On the input shaft of a robot joint's reducer, a pulley or coupling has to stand 8 mm clear of a small ball bearing. The part that keeps this distance sits on the 10 mm shaft. It touches only the bearing's inner ring, whose face is 10 to 12.9 mm across, and passes through a fixed hole 15.5 mm wide. Where it is a pulley, an M4 screw in the shaft's end clamps the stack with up to 4 kN. The shaft turns at up to 1,200 rpm. Four are needed each year.

A plain turned ring fills the gap, and the clamping force runs straight through it. Its outside is 12.6 mm, just inside the inner ring's face. It also leaves at least 1.35 mm all round in the fixed hole.

The bore is 10.2 mm. It slides on freely and leaves the centring to the bearing and the pulley. But the ring can then sit 0.1 mm off centre, and with an outside of 12.8 mm its edge would stand up to 0.05 mm past the inner ring's face, where it could rub on a seal. At 12.6 mm the edge stays at least 0.05 mm inside that face.

The diameters give 43 mm² of end face, so 4 kN makes 93 MPa. Steel takes that without creeping, and the screw stays tight. Free-cutting steel is strong enough and leaves clean faces off the lathe. Both ends are faced square in one clamping to a length of 8 mm, because a skewed face would tilt the bearing's ring.

CAD program (build123d, mm):

```python
"""Shaft spacer."""

from build123d import *

SHAFT_D = 10
SPACER_D = 12.6  # stays on the bearing's inner ring, 12.9 across, even 0.1 off centre
SPACER_L = 8


def turned(*corners, mode=Mode.ADD):
    """Revolves an outline of (diameter, z) or (diameter, z, chamfer) about z."""
    points, outline = [Vector(c[0] / 2, c[1]) for c in corners], []
    for k, (point, corner) in enumerate(zip(points, corners)):
        beside = (points[k - 1], points[(k + 1) % len(points)])
        outline += [point + (other - point).normalized() * corner[2] for other in beside] if len(corner) > 2 else [point]
    revolve(Plane.XZ * Face(Wire.make_polygon(outline)), axis=Axis.Z, mode=mode)


with BuildPart() as spacer:
    turned((SHAFT_D + 0.2, 0), (SPACER_D, 0), (SPACER_D, SPACER_L), (SHAFT_D + 0.2, SPACER_L))

result = spacer.part
```
